Inside a robot's forearm a toothed belt lies flat and is tensioned by a wheel that runs on its smooth back. The wheel turns on a sealed ball bearing, 12 x 21 x 7 mm, with an upright axis; from the bearing's underside the belt runs from 0.5 to 6.5 mm up, a fixed boss begins 8 mm up, and a lid lies 4.5 mm below. The belt pulls with up to about 70 N and bends round the wheel by some 30°, it may not sink off the wheel, and the wheel may not slide down off its bearing. The belt needs at least 24 mm to bend round, and 28 mm across is free. Yearly need: 120.

The side load is only 2 x 70 x sin 15° = 36 N, so a thin ring round the bearing is enough. I turn it from 303 stainless: rim, flange and lip first, then the seat with the rim held in a collet, so the two run true.

The rim is 24 mm across, the least the belt allows, and leaves 1.5 mm of wall round the bearing. Because the belt lies flat, its weight draws it down. A flange 27 mm across and 1 mm thick stands 0.5 mm under its edge and catches it; none is needed above.

The bearing is pressed in from below, 0.02 mm tight. At the top a lip with a 19 mm bore reaches in over the outer ring, so the wheel hangs on the bearing even if the press fit lets go. The lip is 0.5 mm thick, which leaves 0.5 mm to the boss.

The part in CadQuery (millimetres):

```python
"""Idler wheel."""

import cadquery as cq

LEAD_IN = 0.4
PRESS = 0.02
IDLER_D, IDLER_FLANGE_D, IDLER_LIP = 24, 27, (19, 0.5)  # the belt lies flat, so the wheel has a flange under it
BEARINGS = {"684": (4, 9, 4, 5.6), "688": (8, 16, 5, 10.6), "6800": (10, 19, 5, 12.9), "63801": (12, 21, 7, 14.8)}


def turned(profile):
    """Revolves (diameter, z) corners about z."""
    return (
        cq.Workplane("XZ")
        .polyline([(d / 2, z) for d, z in profile])
        .close()
        .revolve(360, (0, 0), (0, 1))
    )


def stepped(steps, lead_in=LEAD_IN):
    """Corners of a shaft from (diameter, from z, to z) steps, with a lead-in at both ends."""
    corners = [p for d, a, b in steps for p in ((d, a), (d, b))]
    (d0, z0), (d1, z1) = corners[0], corners[-1]
    return [(d0 - 2 * lead_in, z0), (d0, z0 + lead_in), *corners[1:-1], (d1, z1 - lead_in), (d1 - 2 * lead_in, z1)]


_, IDLER_OD, IDLER_W, _ = BEARINGS["63801"]
IDLER_SEAT, IDLER_TOP = IDLER_OD - PRESS, IDLER_W + IDLER_LIP[1]
IDLER_WHEEL = stepped([(IDLER_FLANGE_D, -1, 0), (IDLER_D, 0, IDLER_TOP)], 0.2)
IDLER_WHEEL_INSIDE = [(IDLER_SEAT + 2 * LEAD_IN, -1), (IDLER_SEAT, LEAD_IN - 1), (IDLER_SEAT, IDLER_W), (IDLER_LIP[0], IDLER_W), (IDLER_LIP[0], IDLER_TOP)]


def make_idler_wheel():
    """It hangs by its lip on its bearing, whose underside lies on z = 0."""
    return turned([*IDLER_WHEEL, *IDLER_WHEEL_INSIDE[::-1]])


result = make_idler_wheel()
```
